- Bearing point for the lift that lowers a granulator's screen bin to the floor. One on each rear leg, 80 a year.
- Datum: the pivot axis, which runs across the machine.
- Leg: a flat steel face, 39 mm behind the axis and upright. The block is fixed to it.
- Lift arm: two cheeks with 40 mm between them straddle the block and turn by 41.5°. A 20 mm pin, 0.1 mm under size, goes through all three. The two pivots must line up across the machine.
- Load: a hydraulic cylinder lifts the right arm 92 mm from the pivot. At the pump's limit of 100 bar its 40 mm bore gives 1,257 mm² x 10 N/mm² = 12.6 kN, almost upright. While it lifts, the pivot takes less.
- Used at each cleaning, by hand pump, slowly. Plastic dust.

The pin's force acts 39 mm in front of the leg, so the block is a short bracket, and its root is the weakest place. With 30 mm of thickness and 50 mm of height the stress there is 12,600 x 39 / 12,500 = 39 N/mm². S355 bears that easily and welds to the leg.

The thickness also gives the pin its bearing length: 12,600 / (20 x 30) = 21 N/mm², which suits a slow joint without a bush. It leaves 10 mm of play between the arm's cheeks, so the block can be placed close to the inner one and guide the lift sideways.

The outline is cut from plate, with a rounded nose that keeps 15 mm of steel around the hole. The hole is cut undersize and reamed to 20 H9 only after welding, because the heat would otherwise pull the two pivots out of line. It stays free of paint.

The model, in CadQuery:

```python
"""Pivot block."""

import cadquery as cq

PIN_D = 20
LEG_Y = (-360, 476)
LEG_W = 154
LEG_FACE = [y - LEG_W / 2 for y in LEG_Y]
PIVOT = (360, 420)
PIVOT_BLOCK_T, PIVOT_BLOCK_R = 30, 25

pin = PIVOT
radius = PIVOT_BLOCK_R
thick = PIVOT_BLOCK_T

reach = LEG_FACE[1] - pin[0]

result = (
    cq.Workplane("XY")
    .moveTo((reach - radius) / 2, 0)
    .rect(reach + radius, 2 * radius)
    .extrude(thick)
    .edges("|Z and <X")
    .fillet(radius - 1)
    .faces(">Z")
    .workplane(origin=(0, 0, 0))
    .hole(PIN_D)
)
```
